- In a robot's wrist, passes the drive from a belt pulley to a reducer, while a second shaft turns inside it.
- Datum: the mouth of the reducer's input; plus is inward.
- Reducer input: 40 mm bore from 0 to +32, with a 4 mm keyway. It also carries this part.
- Pulley: 40 mm bore with a 4 mm keyway, from −20 to −4.
- A seal in a 52 mm bore, from +34 to +41, keeps grease out of the belt space.
- The inner shaft is 12 mm, turns at its own speed, and needs a sealed support near the outer end.
- Another pulley's retaining ring turns just beyond −25.
- 7.7 Nm peak at up to 3,550 rpm.
- 400 a year.

Torque is small, so the neighbours' bores set the diameters. C45 bar is turned, and the seats are ground.

A 46 mm collar, from −4 to 0, is the stop for both sides: the reducer input meets one face and the pulley the other. A circlip in a groove at −20 holds the pulley against it. The inner seat is 40.02 mm over 24 mm, a press fit, because the reducer input alone holds the sleeve. The pulley's seat is 0.04 mm under size, so the pulley slides on. Retaining compound fills the gap, so that the pulley has no play on its key when the drive reverses.

Each side has a 4 x 10 mm key. At the peak it carries 7.7 / 0.02 = 385 N, about 43 MPa on its flank.

Past the seat the sleeve drops to 28 mm, which gives the seal a small, slower-running track. It still runs at 5.2 m/s, and in plain C45 the lip would wear a groove and let grease through. So the track is induction-hardened to 55 HRC, which C45 reaches, and then plunge-ground, which leaves no spiral lead to pump grease past the lip. The bore is 14 mm, 1 mm clear of the inner shaft all round. It opens to 16 mm for 14 mm at the outer end, for a needle bearing and its lip seal.

The part in FreeCAD (millimetres):

```python
"""Input sleeve. z runs inward; the brief's datum, the mouth of the reducer's input, lies at z = -76."""

import FreeCAD as App
import Part
from FreeCAD import Vector

Z = Vector(0, 0, 1)
LEAD_IN = 0.5  # chamfer on seats, spigots and shaft ends
SLIP = 0.04  # comes off a shaft or spigot that slides in
PRESS = 0.01  # goes on a shaft under a bearing ring, and comes off the seat round one


class Turned:
    """A turned piece along z: from start, each step is (diameter, where it ends). Grooves: (diameter, from, width). Keyseats lie on +x."""

    def __init__(self, start, outside, inside, grooves=(), keyseats=()):
        self.start = start
        self.outside = outside
        self.inside = inside
        self.grooves = grooves
        self.keyseats = keyseats

    def contour(self, bore=False):
        """(radius, z) from start to end, with a chamfer on each edge that stands out."""
        steps, out = (self.inside, -1) if bore else (self.outside, 1)
        points, begin = [], self.start
        for k, (d, end) in enumerate(steps):
            for z, way, other in ((begin, 1, k - 1), (end, -1, k + 1)):
                rise = out * (d - steps[other][0]) / 2 if 0 <= other < len(steps) else 1
                edge = (0.3 if end - begin < 5 else LEAD_IN) if rise >= 1 else 0
                points += [(d / 2 - out * edge, z), (d / 2, z + way * edge)][::way] if edge else [(d / 2, z)]
            begin = end
        return points

    def keyseat(self, z):
        """The point on top of the keyseat at z."""
        return Vector(next(d for d, end in self.outside if end > z) / 2, 0, z)


WRIST_REDUCER_LENGTH = 42
BORE_TRACK_D = 28  # a shaft seal runs on it: induction-hardened to 55 HRC, then plunge-ground without lead
CHEEK_RIGHT = -80
A5_CARRIER_Y = -34
KEY_W = 4
KEY_LENGTH = 10
KEY_DEPTH = 2.5
CIRCLIPS = {12: (11.5, 1), 15: (14.3, 1), 25: (23.9, 1.2), 40: (37.5, 1.75)}  # DIN 471: groove diameter, thickness
NEEDLE_D, NEEDLE_W, NEEDLE_SEAL_W = 16, 10, 3  # DIN 618 HK 1210 and its sealing ring; they run on the hardened 12 mm shafts
NEEDLE_SUNK = 1  # the seal lies so far inside the end of its shaft
NEEDLE_DEPTH = NEEDLE_SUNK + NEEDLE_SEAL_W + NEEDLE_W


def clip_groove(d, face, way):
    """The groove for a circlip that lies against a hub's face, on the side that way points to."""
    root, t = CIRCLIPS[d]
    return root, face - (t + 0.1) * (way < 0), t + 0.1


PULLEY_W = 16
A5_PULLEY_Y = CHEEK_RIGHT - PULLEY_W  # the pulley's outer face
A5_INPUT_Y = A5_CARRIER_Y - WRIST_REDUCER_LENGTH
NEEDLE_SEAT = (NEEDLE_D - PRESS, A5_PULLEY_Y - 4 + NEEDLE_DEPTH)
INPUT_SLEEVE = Turned(A5_PULLEY_Y - 4, ((40 - SLIP, CHEEK_RIGHT), (46, A5_INPUT_Y), (40 + 2 * PRESS, A5_INPUT_Y + 24), (BORE_TRACK_D, A5_CARRIER_Y + 2)),
                      (NEEDLE_SEAT, (14, A5_CARRIER_Y + 2)), (clip_groove(40, A5_PULLEY_Y, -1),), (A5_PULLEY_Y + 8, A5_INPUT_Y + 12))


def slot(top):
    """A round-ended keyseat cutter along z, KEY_DEPTH to each side of top."""
    r, a = KEY_W / 2, (KEY_LENGTH - KEY_W) / 2
    base = top - Vector(KEY_DEPTH, 0, 0)
    p1, p2 = base + Vector(0, -r, -a), base + Vector(0, -r, a)
    p3, p4 = base + Vector(0, r, a), base + Vector(0, r, -a)
    outline = Part.Wire([
        Part.LineSegment(p1, p2).toShape(),
        Part.Arc(p2, base + Vector(0, 0, a + r), p3).toShape(),
        Part.LineSegment(p3, p4).toShape(),
        Part.Arc(p4, base + Vector(0, 0, -a - r), p1).toShape(),
    ])
    return Part.Face(outline).extrude(Vector(2 * KEY_DEPTH, 0, 0))


def turned(shape):
    points = [Vector(r, 0, z) for r, z in shape.contour() + shape.contour(bore=True)[::-1]]
    piece = Part.Face(Part.makePolygon(points + points[:1])).revolve(Vector(0, 0, 0), Z, 360)
    for d, z, width in shape.grooves:
        ring = Part.makeCylinder(d / 2 + 5, width, Vector(0, 0, z))
        piece = piece.cut(ring.cut(Part.makeCylinder(d / 2, width, Vector(0, 0, z))))
    for z in shape.keyseats:
        piece = piece.cut(slot(shape.keyseat(z)))
    return piece.removeSplitter()


result = turned(INPUT_SLEEVE)
Part.show(result)
```
